- Upright guide for a quadcopter's 11.5 kg battery, which is lowered by hand into a sheet-metal basket. Two guides stand at each end of a basket, one at each side of a rib on the pack.
- Datum: the basket's end plate (x = 0, inward positive) and its floor (y = 0). They meet in a bend of 1.5 mm inside radius.
- The plate has 4.5 mm holes at y = 45.5 and 120.5, 43 mm apart from one guide to the other.
- The rib is 30 mm wide and reaches out to x = 1. Over its lowest 24 mm it tapers to 18 mm wide and draws back to x = 10.5 at its foot. It should enter from 10 mm aside.
- The pack's body starts at x = 15.5. Its foot, with a 4 mm chamfer, must rest at y = 30.5.
- Four guides carry a pack, at up to 5 g.
- The pack's painted case slides here daily, in dust and wet.
- Keep below y = 170, where a lock begins. 480 a year.

A painted case sliding past every day asks for a plastic that is slippery and hardly swells when wet: acetal. The guide is a flat profile, so it is milled from 12 mm plate and needs no mould.

With centres 43 mm apart, 12 mm guides leave a 31 mm channel, 0.5 mm at each side of the rib. Both faces are chamfered 4 mm, along the top and down the edges of its slope, so the mouth is 39 mm wide all the way. Chamfers at the top alone would run out at x = 9.3, and the rib's nose comes down at x = 10.5. There the mouth would be only 31 mm wide, and the 18 mm nose would find it from 6.5 mm aside, not the 10 mm asked for. With the slope's edges chamfered too, the nose enters from 10.5 mm aside. Chamfering both faces also lets one part serve at either side.

The upright is 15 mm deep and stays 0.5 mm off the pack. Its top, at y = 165.5, slopes back to lead the body in. At y = 30.5 a ledge runs out to x = 36, which leaves 16.5 mm under the flat of the foot. At 5 g each ledge carries 141 N on about 200 mm², under 1 MPa.

Two M4 threads in the back edge hold it.

CAD program (build123d, mm):

```python
"""Battery guide. x = 0 lies on the cradle's end plate, y is up; the pack stands on the ledge"""

from typing import NamedTuple
from build123d import *

BAT_LOW = 410
CRADLE_T = 1.5
CRADLE_LOW = 378
GUIDE_T, GUIDE_DEEP, GUIDE_LEDGE, GUIDE_TOP, GUIDE_LEAD, GUIDE_SCREWS = 12, 15, 36, 545, 4, (425, 500)
PITCH = {3: 0.5, 4: 0.7, 5: 0.8, 6: 1, 8: 1.25, 10: 1.5}
UP = (Align.CENTER, Align.CENTER, Align.MIN)
X = Vector(1, 0, 0)


class Drilled(NamedTuple):
    """A hole from its mouth. kind: drill, flat (bottom), ream, tap, or blind (tapped, and drilled two pitches deeper)."""
    at: tuple
    along: Vector
    d: float
    depth: float
    kind: str = "drill"
    lead: float = 0  # chamfer at the mouth


def drill(holes):
    for h in holes:
        with Locations(Plane(h.at, z_dir=h.along)):
            Cylinder(h.d / 2, h.depth, align=UP, mode=Mode.SUBTRACT)
            if h.kind == "blind":
                Cylinder((h.d - PITCH[h.d]) / 2, h.depth + 2 * PITCH[h.d], align=UP, mode=Mode.SUBTRACT)
            if h.lead:
                Cone(h.d / 2 + h.lead, h.d / 2, h.lead, align=UP, mode=Mode.SUBTRACT)


CRADLE_FLOOR = CRADLE_LOW + CRADLE_T
GUIDE_HOLES = [Drilled((0, z - CRADLE_FLOOR, GUIDE_T / 2), X, 4, 10, "blind") for z in GUIDE_SCREWS]

h, ledge = GUIDE_TOP - CRADLE_FLOOR, BAT_LOW - CRADLE_FLOOR
with BuildPart() as guide:
    with BuildSketch():
        Polygon((0, 3), (3, 0), (GUIDE_LEDGE, 0), (GUIDE_LEDGE, ledge), (GUIDE_DEEP, ledge), (GUIDE_DEEP, h - 14), (GUIDE_DEEP - 8, h), (0, h), align=None)
    extrude(amount=GUIDE_T)
    # both faces lead in, so one guide serves either side of a rib; the rib's nose comes down on the slope, so its edges are chamfered too
    chamfer(guide.edges().filter_by(lambda e: e.center().Y > h - 14 and abs(e.center().Z - GUIDE_T / 2) > 1), GUIDE_LEAD)
    drill(GUIDE_HOLES)

result = guide.part
```
